Behind the front window of a field robot a camera looks down at the row, and behind the rear one a radio stands in the same way; each weighs under 200 g, measures 110 × 36 × 28 mm and has two M5 threads 60 mm apart in its back. A mount is needed, 60 a year, to hold either on a cross-beam 80 mm wide. From the middle of the beam's top, two M6 threads lie 24 mm toward the window and 60 mm apart, and the unit's back must be centred 7 mm toward the window and 95 mm up, facing 20° below level, in a dry but shaken place.

The angle is the whole task: the camera must look 20° down and stay there. One bend gives it. The upright leans 20° toward the window over a flat foot, so there is nothing to adjust and nothing to slip.

I cut it from 3 mm mild steel, 90 mm wide. The unit weighs next to nothing, but a thin sheet 125 mm tall would tremble and blur the picture. The foot is 67 mm long and stays within the beam's width.

The leaning upright could bar the way to the foot's screws. They therefore stand 55 mm from the bend, just beyond its upper edge, and a key reaches them from above before the unit goes on. Holes are 6.6 mm in the foot and 5.5 in the upright. It is tumbled and zinc plated.

The model, in CadQuery:

```python
"""Sensor bracket. Holds the camera behind the front window, and the radio behind the rear one.
Origin on the beam's top, at the bend's outer corner (taken sharp), 31 mm from the beam's middle on the side away from the window; y points to the window, z up."""

import math
import cadquery as cq

CLEAR = {3: 3.4, 4: 4.5, 5: 5.5, 6: 6.6, 8: 9, 10: 11, 12: 13.5}  # ISO 273 medium
SLOPE = 20
PERCH_T, PERCH_W, PERCH_FOOT, PERCH_H, PERCH_SCREWS = 3, 90, 67, 125, ((-30, 55), (30, 55))
EYE_UP = 102
EYE_FEET = (60, 0)


def polar(r, angle):
    return r * math.cos(math.radians(angle)), r * math.sin(math.radians(angle))


def corners_of(size, at=(0, 0)):
    """The corners of a rectangle; two points if one side is 0."""
    return sorted({(at[0] + i * size[0] / 2, at[1] + j * size[1] / 2) for i in (-1, 1) for j in (-1, 1)})


PERCH_PLANE = cq.Plane(origin=(0, 0, 0), xDir=(-1, 0, 0), normal=(0, *polar(1, -SLOPE)))

top = polar(PERCH_H, 90 - SLOPE)
across = polar(PERCH_T, -SLOPE)
inner = (PERCH_T / math.tan(math.radians((90 - SLOPE) / 2)), PERCH_T)

bracket = (
    cq.Workplane("YZ")
    .polyline([
        top,
        (0, 0),
        (PERCH_FOOT, 0),
        (PERCH_FOOT, PERCH_T),
        inner,
        (top[0] + across[0], top[1] + across[1]),
    ])
    .close()
    .extrude(PERCH_W / 2, both=True)
)

# the bend: the inside radius is the sheet's thickness
bracket = bracket.edges(cq.selectors.NearestToPointSelector((0, 0, 0))).fillet(2 * PERCH_T)
bracket = bracket.edges(cq.selectors.NearestToPointSelector((0, *inner))).fillet(PERCH_T)

screws = cq.Workplane("XY").pushPoints(PERCH_SCREWS).circle(CLEAR[6] / 2).extrude(PERCH_T)
eye_screws = (
    cq.Workplane(PERCH_PLANE)
    .pushPoints(corners_of(EYE_FEET, (0, EYE_UP)))
    .circle(CLEAR[5] / 2)
    .extrude(PERCH_T)
)

result = bracket.cut(screws).cut(eye_screws)
```
